Under the output gear of a micro servo, one shaft must carry the gear's lower end, serve as axle for another gear and turn the angle sensor. Measured downwards from the output gear's underside, a Ø1.565 H7 socket reaches 3 mm up into that gear, the free-running gear's Ø1.6 bore spans 0 to 2.4 mm, a fixed bronze bush of Ø1.6 bore spans 2.4 to 4.9, and the sensor's rotor spans 5.65 to 8.15, floats 0.25 mm each way and has a D-shaped hole of Ø1.57 with its flat 0.49 mm from the axis. Stall with a side load bends the shaft by up to 0.25 N·m at the socket's mouth; it works in grease, turns ±95°, is fixed in the output gear first and then lowered with it through the free-running gear and the bush, and 50,000 are needed each year.

Bending settles the material: 250 N·mm on a Ø1.58 section is 250/0.387 = 650 MPa. Hardened bearing steel 100Cr6 carries that and gives a hard running surface.

One plain diameter suits every neighbour. Ø1.58 leaves 0.02 mm of play in the two Ø1.6 bores and is a press fit in the Ø1.565 socket. With no shoulder, the shaft can be cut from wire and ground centreless, and there is no step to concentrate stress.

It is 11 mm long: 3 mm in the socket and 8 mm below, which reaches nearly through the sensor's rotor. A flat 0.3 mm deep turns the rotor. It is 2.7 mm long and ends 0.35 mm above the rotor, more than the rotor's 0.25 mm float, so the round part never pushes on the sensor. Chamfers of 0.2 mm lead both ends in.

The part in build123d (millimetres):

```python
"""Sensor shaft. A plain hardened pin with no shoulder: it is the output's lower journal and the free-running gear's axle, and its flat,
which faces the same way as the stop lug on the output gear, turns the angle sensor. The origin lies in its lower end."""

from build123d import *

LEAD_IN = 0.2  # chamfer at both ends
RUN_PLAY = 0.02
SENSOR_BORE = 1.6
SENSOR_L = 11
SENSOR_FLAT = 0.3
SENSOR_FLAT_L = 2.7
SENSOR_D = SENSOR_BORE - RUN_PLAY
UP = (Align.CENTER, Align.CENTER, Align.MIN)

with BuildPart() as shaft:
    Cylinder(SENSOR_D / 2, SENSOR_L, align=UP)
    chamfer(shaft.edges().filter_by(GeomType.CIRCLE), LEAD_IN)
    with Locations((SENSOR_D / 2 - SENSOR_FLAT, 0)):
        Box(SENSOR_D, SENSOR_D, SENSOR_FLAT_L, align=(Align.MIN, Align.CENTER, Align.MIN), mode=Mode.SUBTRACT)

result = shaft.part
```
